- Rear one of two parallel plates that arch over a camera and roll about a horizontal axis. Datum: that axis, seen from the front; angles from the right, anticlockwise.
- Runs between 10 mm rollers: outer edge radius 131.5 mm, inner edge 100 mm. Fixed inner rollers sit 17° either side of the top.
- Roll range ±30°, then a positive stop against those inner rollers.
- M3 spacers: radius 125.5 at 30°, 70°, 130°, 170°; radius 104.5 at 30°, 90°, 150°.
- Tilt bearing blocks: M3 at x = ±105, z = -11 and -55.
- Belt servo bracket: M3 at x = 110.25, z = 9 and 37, with 2 mm of vertical adjustment.
- Load: 4.3 N down at each tip; allow three times that.
- Outdoors, -15 to 40 °C. One an aircraft, 10 a year.

This is a flat shape full of holes, ten a year, so I rout it from 3 mm phenolic laminate.

The rollers fix both edges, and what is left to choose is the web between them. I cut it to a truss with 5.5 mm struts. The outer rim is 9.5 mm wide and the inner 7.5 mm, and the struts meet at four of the seven spacer holes; the other three lie in the rims. At three times the load, 13 N acts 77 mm outside an inner roller. That is about 43 N in each rim, or 3 MPa at a screw hole, so the truss saves weight cheaply.

Two round lugs stand 2.5 mm into the bore, 52.4° from the top. They meet the inner rollers at 32° of roll, 2° past the range, and need no extra parts.

The bracket's holes are slots with 2 mm of travel, which tighten the belt. Inside corners are 1.5 mm, to suit a 3 mm cutter.

CAD program (FreeCAD, mm):

```python
"""Rear horseshoe, drawn flat as seen from the front, with the roll axis at the origin: y here is the brief's z, and z is the thickness."""

import math
import FreeCAD as App
import Part
from FreeCAD import Vector

M3_CLEAR = 3.2
PLATE = 3
CORNER = 1.5  # smallest routed inside corner
ROLL_RANGE = 30
OVERTRAVEL = 2
SHOE_R = 131.5
SHOE_BORE_R = 100
SHOE_KNEE, SHOE_TIP = 3, (111, -61)  # the rim runs this angle past the level, then straight to the tip
TRUSS_R, STRUT_W = (107.5, 122), 5.5
OUTER_NODE_R, INNER_NODE_R = 125.5, 104.5
TRUSS_NODES = [190, 170, 150, 130, 110, 90, 70, 50, 30, 10]  # inner and outer in turn
TRUSS_SPAN = (25, 185)
TIP_WINDOW = [(110, -10), (125.5, 14), (125.5, -6), (110, -48)]
SPARE_HOLES, SPARE_HOLE = [(127, 11.5), (106, 11.5), (INNER_NODE_R, 50)], 2  # radius, angle
OUTER_SPACERS = [30, 70, 130, 170]
INNER_SPACERS = [30, 90, 150]
ROLLER = (5, 10, 4)
LOWER_ROLLER = 17
LUG_R, LUG_H = 3, 2.5  # roll stops
BLOCK_T = 6
SERVO_UP = 10
SERVO_COLLAR = (13, 1.6)
SPLINE_H = 3.8
SPLINE_GRIP = 3.5
SERVO_REACH = SERVO_UP + SERVO_COLLAR[1] + SPLINE_H  # ears to the end of the spline
TILT_DROP = 33  # tilt axis under the roll axis
BLOCK_X = 102
BLOCK_SCREW = 22
BELT_PITCH = 3
BELT_TEETH = 100
WHEEL_TEETH = 80
PULLEY_TEETH = 20
PULLEY_FLANGE = (23, 1.2)
PULLEY_FACE = 10.3
PULLEY_L = PULLEY_FACE + 2 * PULLEY_FLANGE[1]
BELT_X = 89
TILT_SERVO_X = BELT_X + PULLEY_L / 2 - SPLINE_GRIP + SERVO_REACH
TILT_BRACKET_SCREWS = (-27, 1)
TENSION = 2


def sin(angle):
    return math.sin(math.radians(angle))


def cos(angle):
    return math.cos(math.radians(angle))


def polar(radius, angle):
    return Vector(radius * cos(angle), radius * sin(angle), 0)


WHEEL_R, PULLEY_R = (n * BELT_PITCH / (2 * math.pi) for n in (WHEEL_TEETH, PULLEY_TEETH))
BELT_CENTRES = 70
for _ in range(20):  # the distance at which the endless belt lies taut
    BELT_SPREAD = math.asin((WHEEL_R - PULLEY_R) / BELT_CENTRES)
    BELT_RUN = (BELT_TEETH * BELT_PITCH - WHEEL_R * (math.pi + 2 * BELT_SPREAD) - PULLEY_R * (math.pi - 2 * BELT_SPREAD)) / 2
    BELT_CENTRES = math.hypot(BELT_RUN, WHEEL_R - PULLEY_R)
TILT_SERVO_Z = BELT_CENTRES - TILT_DROP
LUG_CENTRE_R, LOWER_ROLLER_R = SHOE_BORE_R + LUG_R - LUG_H, SHOE_BORE_R - ROLLER[1] / 2
LUG_ANGLE = LOWER_ROLLER + ROLL_RANGE + OVERTRAVEL + math.degrees(math.acos((LUG_CENTRE_R**2 + LOWER_ROLLER_R**2 - (LUG_R + ROLLER[1] / 2) ** 2) / (2 * LUG_CENTRE_R * LOWER_ROLLER_R)))
OUTER_SPACER_AT = [polar(OUTER_NODE_R, a) for a in OUTER_SPACERS]
INNER_SPACER_AT = [polar(INNER_NODE_R, a) for a in INNER_SPACERS]
BLOCK_SCREWS_AT = [Vector(s * (BLOCK_X + BLOCK_T / 2), k * BLOCK_SCREW - TILT_DROP, 0) for s in (-1, 1) for k in (-1, 1)]
BRACKET_SCREWS_AT = [Vector(TILT_SERVO_X + BLOCK_T / 2, TILT_SERVO_Z + z, 0) for z in TILT_BRACKET_SCREWS]


def line(start, end):
    return Part.LineSegment(start, end).toShape()


def arc(start, middle, end):
    return Part.Arc(start, middle, end).toShape()


def toward(start, end, distance):
    """The point this far from the start on the way to the end."""
    way = end - start
    return start + way * (distance / way.Length)


def prism(edges):
    return Part.Face(Part.Wire(edges)).extrude(Vector(0, 0, PLATE))


def inset(side, distance):
    """A side of a window, moved into the window."""
    if isinstance(side, tuple):
        start, end = side
        shift = toward(Vector(), Vector(start.y - end.y, end.x - start.x, 0), distance)
        return start + shift, end + shift
    return side - distance


def crossing(first, second):
    """The corner at which the first side of a window gives way to the second."""
    straight, other = (first, second) if isinstance(first, tuple) else (second, first)
    start = straight[0]
    along = toward(Vector(), straight[1] - start, 1)
    if isinstance(other, tuple):
        across = Vector(other[0].y - other[1].y, other[1].x - other[0].x, 0)
        return start + along * ((other[0] - start).dot(across) / along.dot(across))
    middle = start - along * start.dot(along)
    half = math.copysign(math.sqrt(other**2 - middle.dot(middle)), other)
    return middle + along * (half if straight is first else -half)


def touch(side, centre, radius):
    """Where a corner's arc meets the side."""
    if isinstance(side, tuple):
        return inset((centre, centre + side[1] - side[0]), -radius)[0]
    return toward(Vector(), centre, abs(side))


def rounded(sides, radius):
    """A window with round corners. Its sides run anticlockwise: each is a pair of points,
    or the radius of an arc about the origin, negative where the window lies outside the arc."""
    following = sides[1:] + sides[:1]
    centres = [crossing(inset(a, radius), inset(b, radius)) for a, b in zip(sides, following)]
    edges = []
    for k, (side, after) in enumerate(zip(sides, following)):
        start, end = touch(side, centres[k - 1], radius), touch(side, centres[k], radius)
        if isinstance(side, tuple):
            edges.append(line(start, end))
        else:
            edges.append(arc(start, toward(Vector(), start + end, abs(side)), end))
        leave = touch(after, centres[k], radius)
        edges.append(arc(end, toward(centres[k], (end + leave) * 0.5, radius), leave))
    return prism(edges)


def both_sides(points):
    return [points, [Vector(-p.x, p.y, 0) for p in points]]


def truss_windows():
    """Each window has its point at one node, between two struts, and its back on the opposite rim."""
    nodes = [polar(OUTER_NODE_R if k % 2 else INNER_NODE_R, a) for k, a in enumerate(TRUSS_NODES)]
    windows = []
    for k, (before, node, after) in enumerate(zip(nodes, nodes[1:], nodes[2:])):
        if k % 2 == 0:
            sides = [inset((node, before), STRUT_W / 2), -TRUSS_R[0], inset((after, node), STRUT_W / 2)]
        else:
            back = (node + (after - node) * 1.5, node + (before - node) * 1.5)  # just cuts into the rim's arc
            sides = [inset((node, after), STRUT_W / 2)]
            if TRUSS_NODES[k + 2] < TRUSS_SPAN[0]:
                sides.append((polar(SHOE_BORE_R, TRUSS_SPAN[0]), polar(SHOE_R, TRUSS_SPAN[0])))
            sides += [TRUSS_R[1], inset(back, STRUT_W / 2), TRUSS_R[1], inset((before, node), STRUT_W / 2)]
        windows.append(rounded(sides, CORNER))
    return windows


def bore_with_lugs():
    """The bore from right to left, with a lug for each end of the roll and a fillet at each side of the lug."""
    fillet_r = SHOE_BORE_R - CORNER
    turn = math.degrees(math.acos((LUG_CENTRE_R**2 + fillet_r**2 - (LUG_R + CORNER) ** 2) / (2 * LUG_CENTRE_R * fillet_r)))
    edges, reached = [], 0
    for angle in (90 - LUG_ANGLE, 90 + LUG_ANGLE):
        lug = polar(LUG_CENTRE_R, angle)
        first, last = angle - turn, angle + turn
        edges.append(arc(polar(SHOE_BORE_R, reached), polar(SHOE_BORE_R, (reached + first) / 2), polar(SHOE_BORE_R, first)))
        rims = [polar(SHOE_BORE_R, a) for a in (first, last)]
        centres = [polar(fillet_r, a) for a in (first, last)]
        feet = [toward(lug, centre, LUG_R) for centre in centres]
        middles = [toward(centre, (rim + foot) * 0.5, CORNER) for centre, rim, foot in zip(centres, rims, feet)]
        edges.append(arc(rims[0], middles[0], feet[0]))
        edges.append(arc(feet[0], polar(LUG_CENTRE_R - LUG_R, angle), feet[1]))
        edges.append(arc(feet[1], middles[1], rims[1]))
        reached = last
    edges.append(arc(polar(SHOE_BORE_R, reached), polar(SHOE_BORE_R, (reached + 180) / 2), polar(SHOE_BORE_R, 180)))
    return edges


def slot(centre, length, width):
    """An upright slot, its length taken between the centres of its ends."""
    r, h = width / 2, length / 2
    a, b, c, d = (centre + Vector(x, y, 0) for x, y in ((r, -h), (r, h), (-r, h), (-r, -h)))
    return prism([line(a, b), arc(b, centre + Vector(0, h + r, 0), c), line(c, d), arc(d, centre - Vector(0, h + r, 0), a)])


knee = polar(SHOE_R, -SHOE_KNEE)
right, left = both_sides([knee, Vector(*SHOE_TIP), Vector(SHOE_BORE_R, SHOE_TIP[1], 0), Vector(SHOE_BORE_R, 0, 0)])
edges = bore_with_lugs()
edges += [line(a, b) for a, b in zip(left[::-1], left[-2::-1])]
edges.append(arc(left[0], Vector(0, SHOE_R, 0), knee))
edges += [line(a, b) for a, b in zip(right, right[1:])]
plate = prism(edges)
plate = plate.makeFillet(3, [e for e in plate.Edges if e.BoundBox.ZLength > PLATE / 2 and e.CenterOfMass.y < -1])

cuts = truss_windows()
right, left = both_sides([Vector(*p) for p in TIP_WINDOW])
for window in (right[::-1], left):  # both anticlockwise
    cuts.append(rounded(list(zip(window, window[1:] + window[:1])), CORNER))
for place in BRACKET_SCREWS_AT:  # the belt is tightened in these slots
    cuts.append(slot(place, TENSION, M3_CLEAR))
for place in OUTER_SPACER_AT + INNER_SPACER_AT + BLOCK_SCREWS_AT:
    cuts.append(Part.makeCylinder(M3_CLEAR / 2, PLATE, place))
for place in SPARE_HOLES:
    cuts.append(Part.makeCylinder(SPARE_HOLE / 2, PLATE, polar(*place)))

result = plate.cut(cuts)
Part.show(result)
```
